Closes a robot's wrist fork on its second side and steadies the wrist there. Zero is the bend axis on the fork's flat face; x points to the tool, z outward.

- Fork: M6 threads at x -178 and -134, y ±41.5; two Ø5 dowels at x -153, y ±41.5, standing out 8.
- Wrist: a 6811 bearing (72 outside, 9 wide) from z 0 to 9. It must float endways. A Ø60 spool turns with the wrist up to z 15; the cup that lies on our outer face, Ø61 outside, must clear it.
- Leads and plugs pass at x -195 to -130, y ±25.
- Zero mark: with the joint at zero, a 4 mm gauge key lies in the wrist's notch, at y 0 from x 47.5 to 61.5, and in one in the end of our inner face.
- M3 screws in the outer face: cover at (-213.5, 0), (-165, ±48.5), (0, ±43.5), (43.5, 0); lead clamps at (-166, ±32), (-91, ±26.5); cup at (-42, ±17).

The bearing brings up to 600 N radially. Every gram here loads the whole arm. 300 a year.

Everything lies on two parallel faces, so a plate will do. I laser-cut it from 6061-T6, which keeps the wrist light, then mill the seat, the holes and the notch for the gauge key and paint it, with the seat, the holes, the notch and the face on the fork masked.

The spool sets the thickness: at 15.88 mm the cup on the outer face stays 0.88 clear of it. Stiffness follows. At 134 mm from the screws, 600 N bends the plate by about 600 × 134³ / (3 × 69,000 × 1.2 × 10⁶) = 0.006 mm.

The outline runs from a radius of 52 at the root to 47 round the bearing, wide enough for the cover's screws. A 74 x 52 window passes the leads.

The bearing's seat is Ø72 H7 and 9.6 deep, which leaves the ring 0.6 of float. Behind it a Ø66 opening keeps a lip for the ring and lets the spool turn.

Four M6 heads are sunk 6.9 deep. The dowel holes are reamed to 5.02, so the plate slides on and off without losing its place.

The part in build123d (millimetres):

```python
"""Support arm. The far cheek of the fork. z = 0 on the fork's flat face; the bend axis, J5, stands at x = 705."""

import math
from typing import NamedTuple
from build123d import *

FOREARM_LENGTH = 705  # from x = 0 to the bend axis
LEAD = 0.5  # lead-in chamfer
CLOSE_PLAY = 0.02
FLOAT = 0.6  # end play behind the outer ring of a support bearing
FINE_PITCH = {8: 1, 12: 1.5, 25: 1.5, 32: 1.5}  # of grease plugs, glands and conduit fittings
PITCH = {3: 0.5, 4: 0.7, 5: 0.8, 6: 1, 8: 1.25, 10: 1.5, 12: 1.75}
TAP_DRILL = {3: 2.5, 4: 3.3, 5: 4.2, 6: 5, 8: 6.8, 10: 8.5, 12: 10.2}
CLEAR = {3: 3.4, 4: 4.5, 5: 5.5, 6: 6.6, 8: 9, 10: 11, 12: 13.5, 16: 18}
DRILL_POINT = 140
MARK_W, MARK_H = 4, 2  # zero marks: with a joint at zero, a 4 mm gauge key lies in the notches of both its links


def polar(r, angle, centre=(0, 0)):
    return (centre[0] + r * math.cos(math.radians(angle)), centre[1] + r * math.sin(math.radians(angle)))


def grid(us, vs):
    return [(u, v) for u in us for v in vs]


def shifted(points, by):
    return [(u + by[0], v + by[1], *rest) for u, v, *rest in points]


WAY = {"+X": (1, 0, 0), "-X": (-1, 0, 0), "+Y": (0, 1, 0), "-Y": (0, -1, 0), "+Z": (0, 0, 1), "-Z": (0, 0, -1)}
CUT = Mode.SUBTRACT


def sign(way):
    return 1 if way[0] == "+" else -1


def point(way, level, at=(0, 0)):
    return {"X": (level, at[0], at[1]), "Y": (at[0], level, at[1]), "Z": (at[0], at[1], level)}[way[-1]]


def seat(way, level, at=(0, 0), turn=0):
    """The place on a face whose z looks along way."""
    return Plane(point(way, level, at), (0, 1, 0) if way[-1] == "X" else (1, 0, 0), WAY[way]).location * Location((0, 0, 0), (0, 0, turn))


def polygon(corners):
    """A sketch through corners (u, v) or (u, v, radius)."""
    with BuildSketch() as sketch:
        with BuildLine():
            Polyline([c[:2] for c in corners], close=True)
        make_face()
        for u, v, *radius in corners:
            if radius and radius[0]:
                fillet(sketch.vertices().sort_by_distance((u, v, 0))[0], radius[0])
    return sketch.sketch


def box(u0, u1, v0, v1, r):
    """The four corner circles of a rounded rectangle."""
    return [(u1 - r, v0 + r, r), (u1 - r, v1 - r, r), (u0 + r, v1 - r, r), (u0 + r, v0 + r, r)]


def grown(circles, by):
    return [(u, v, r + by) for u, v, r in circles]


def wrap(circles):
    """A band laid anticlockwise round circles (u, v, r): each circle with the angles at which the band meets and leaves it."""
    leave = [math.degrees(math.atan2(b[1] - a[1], b[0] - a[0]) - math.acos((a[2] - b[2]) / math.dist(a[:2], b[:2]))) for a, b in zip(circles, circles[1:] + circles[:1])]
    return [(c, leave[k - 1], leave[k - 1] + (leave[k] - leave[k - 1]) % 360) for k, c in enumerate(circles)]


def oval(circles):
    """The sketch inside that band."""
    with BuildSketch() as sketch:
        if len(circles) == 1:
            with Locations(Pos(*circles[0][:2]) * Rot(Z=-35)):
                Circle(circles[0][2])
        else:
            arcs = [[polar(c[2], angle, c) for angle in (a, (a + b) / 2, b)] for c, a, b in wrap(circles)]
            with BuildLine():
                for k, arc in enumerate(arcs):
                    Line(arcs[k - 1][2], arc[0])
                    ThreePointArc(*arc)
            make_face()
    return sketch.sketch


def prism(axis, start, end, sketch, draft=0, edge=0, mode=Mode.ADD):
    """Extrudes a sketch along an axis, with draft, and rounds the far edge."""
    way = ("+" if end > start else "-") + axis
    face = sketch.face().mirror(Plane.XZ) if way in ("-X", "+Y", "-Z") else sketch.face()
    with BuildPart() as feature:
        extrude(face if face.normal_at().Z > 0 else -face, abs(end - start), taper=draft)
        if edge:
            fillet(feature.faces().sort_by(Axis.Z)[-1].outer_wire().edges(), edge)
    add(feature.part.moved(seat(way, start)), mode=mode)


def spun(profile):
    """The solid of revolution about z of a profile (r, z) or (r, z, radius)."""
    with BuildPart() as feature:
        revolve(polygon(profile).face().moved(Plane.XZ.location), Axis.Z)
    return feature.part


class Holes(NamedTuple):
    """Holes from the face at level. kind: drill, flat, ream, tap or fine (tap); sink: diameter and height of a counterbore or spot face above that level; cone: a countersink's diameter."""

    way: str
    level: float
    at: list
    d: float
    depth: float
    kind: str = "drill"
    through: bool = False
    sink: tuple = None
    cone: float = 0

    @property
    def pitch(self):
        return {"tap": PITCH, "fine": FINE_PITCH}.get(self.kind, {}).get(self.d, 0)

    @property
    def drill(self):
        return {"tap": TAP_DRILL.get(self.d), "ream": round(self.d - 0.2, 1)}.get(self.kind, self.d - self.pitch)

    @property
    def drilled(self):
        return self.depth + (0 if self.through else 1 if self.kind == "ream" else 2 * self.pitch)

    @property
    def tip(self):
        return 0 if self.kind == "flat" else self.drill / 2 / math.tan(math.radians(DRILL_POINT / 2))

    def solids(self):
        r, up = self.d / 2, self.sink[1] if self.sink else 0.5
        mouth = [(self.sink[0] / 2, up), (self.sink[0] / 2, 0), (r, 0)] if self.sink else [(self.cone / 2 + up, up), (r, r - self.cone / 2)] if self.cone else [(r, up)]
        step = [] if self.kind in ("drill", "flat") else [(self.drill / 2, -self.depth), (self.drill / 2, -self.drilled)]
        end = [(r, -self.depth - 1), (0, -self.depth - 1)] if self.through else [(r, -self.depth), *step, (0, -self.drilled - self.tip)]
        hole = spun([(0, up), *mouth, *end])
        return [hole.moved(seat(self.way, self.level, p)) for p in self.at]

    def threads(self):
        return [thread(self.d, point(self.way, self.level, p), point(self.way, self.level - sign(self.way) * self.depth, p), pitch=self.pitch) for p in self.at] if self.pitch else []


class Bore(NamedTuple):
    """A round seat from top to floor. cast: the diameter of the hole before; lead: its chamfer, which marks a fit."""

    way: str
    top: float
    floor: float
    d: float
    at: tuple = (0, 0)
    cast: float = 0
    lead: float = 0

    def solids(self):
        r, depth = self.d / 2, abs(self.top - self.floor)
        mouth = [(r + self.lead, 0), (r, -self.lead)] if self.lead else [(r, 0)]
        return [spun([(0, 0), *mouth, (r, -depth), (0, -depth)]).moved(seat(self.way, self.top, self.at))]


class Pocket(NamedTuple):
    """A face or a recess inside the band round circles, from top to floor."""

    way: str
    top: float
    floor: float
    circles: list

    def solids(self):
        with BuildPart() as feature:
            prism(self.way[-1], self.floor, self.top, oval(self.circles))
        return [feature.part]


class Slot(Pocket):
    """A narrow recess between two equal circles."""


def zero_mark(way, level, r0, r1, angle, centre=(0, 0), depth=MARK_H):
    """A notch along a radius."""
    return Slot(way, level + sign(way), level - sign(way) * depth, [(*polar(r, angle, centre), MARK_W / 2) for r in (r0, r1)])


def machine(cuts):
    """Takes the named faces, bores and holes out of the part that is being built."""
    for cut in cuts.values():
        add(cut.solids(), mode=CUT)


def thread(d, start, end, male=False, pitch=None):
    return {"male": male, "d": d, "pitch": pitch or PITCH[d], "from": list(start), "to": list(end)}


REAR_HEADERS = grid((-5,), (-7.5, 7.5))
BELT_CENTRES = 150
J5_X, J5_MOTOR_X = FOREARM_LENGTH, FOREARM_LENGTH - BELT_CENTRES
SUPPORT_T = 15.88
SUPPORT = [(J5_MOTOR_X - 15, 0, 52), (J5_X, 0, 47)]
SUPPORT_BOLTS = shifted(grid((-28, 16), (-41.5, 41.5)), (J5_MOTOR_X, 0))
SUPPORT_DOWELS = shifted(grid((-3,), (-41.5, 41.5)), (J5_MOTOR_X, 0))
COVER_EDGE = 3.5


def cover_bolts(circles):
    (x0, _, r0), (x1, _, r1) = grown(circles, -COVER_EDGE)
    return [(x0 - r0, 0), (x0, r0), (x1, r1), (x1 + r1, 0), (x1, -r1), (x0, -r0)]


J5_BEARING = (55, 72, 9)  # 6811


class Flat(NamedTuple):
    """An outline and openings, each the band round its circles."""

    thickness: float
    outline: list
    openings: list

    def sketch(self):
        with BuildSketch() as sketch:
            add(oval(self.outline))
            for opening in self.openings:
                add(oval(opening), mode=CUT)
        return sketch.sketch


COMB_BOLTS = grid((-32, 32), (0,))
SOCKET_BOLTS = grid((-26.5, 26.5), (0,))
CUP_BOLTS = grid((-42,), (-17, 17))
SUPPORT_SEAT = 9
ARCH_R, J5_PLUG_X = 21, J5_MOTOR_X - REAR_HEADERS[0][0]
COMB_X = J5_PLUG_X - ARCH_R
SOCKET_COMB_X = 614
SUPPORT_BLANK = Flat(SUPPORT_T, SUPPORT, [box(J5_MOTOR_X - 49, J5_MOTOR_X + 25, -26, 26, 14), [(J5_X, 0, J5_BEARING[1] / 2 - 3)]])
SUPPORT_CUTS = {
    "bearing seat": Bore("-Z", 0, J5_BEARING[2] + FLOAT, J5_BEARING[1], (J5_X, 0), J5_BEARING[1] - 6, LEAD),  # H7: the ring floats, since the reducer locates the wrist
    "dowels": Holes("-Z", 0, SUPPORT_DOWELS, 5 + CLOSE_PLAY, 9, "ream"),  # a sliding fit from an oversize reamer, as the dowels are tight in the fork
    "bolts": Holes("+Z", SUPPORT_SEAT, SUPPORT_BOLTS, CLEAR[6], SUPPORT_SEAT, through=True, sink=(11, SUPPORT_T - SUPPORT_SEAT)),
    "cover bolts": Holes("+Z", SUPPORT_T, cover_bolts(SUPPORT), 3, 8, "tap"),
    "comb bolts": Holes("+Z", SUPPORT_T, [(x, u) for x, bolts in ((COMB_X, COMB_BOLTS), (SOCKET_COMB_X, SOCKET_BOLTS)) for u, _ in bolts], 3, 8.5, "tap"),
    "cup bolts": Holes("+Z", SUPPORT_T, shifted(CUP_BOLTS, (J5_X, 0)), 3, 8.5, "tap"),
    "J5 zero mark": zero_mark("-Z", 0, SUPPORT[1][2] - 6, SUPPORT[1][2] + 1, 0, (J5_X, 0)),
}
f = SUPPORT_BLANK
cuts = SUPPORT_CUTS

with BuildPart() as plate:
    prism("Z", 0, f.thickness, f.sketch())
    machine(cuts or {})

result = plate.part
```
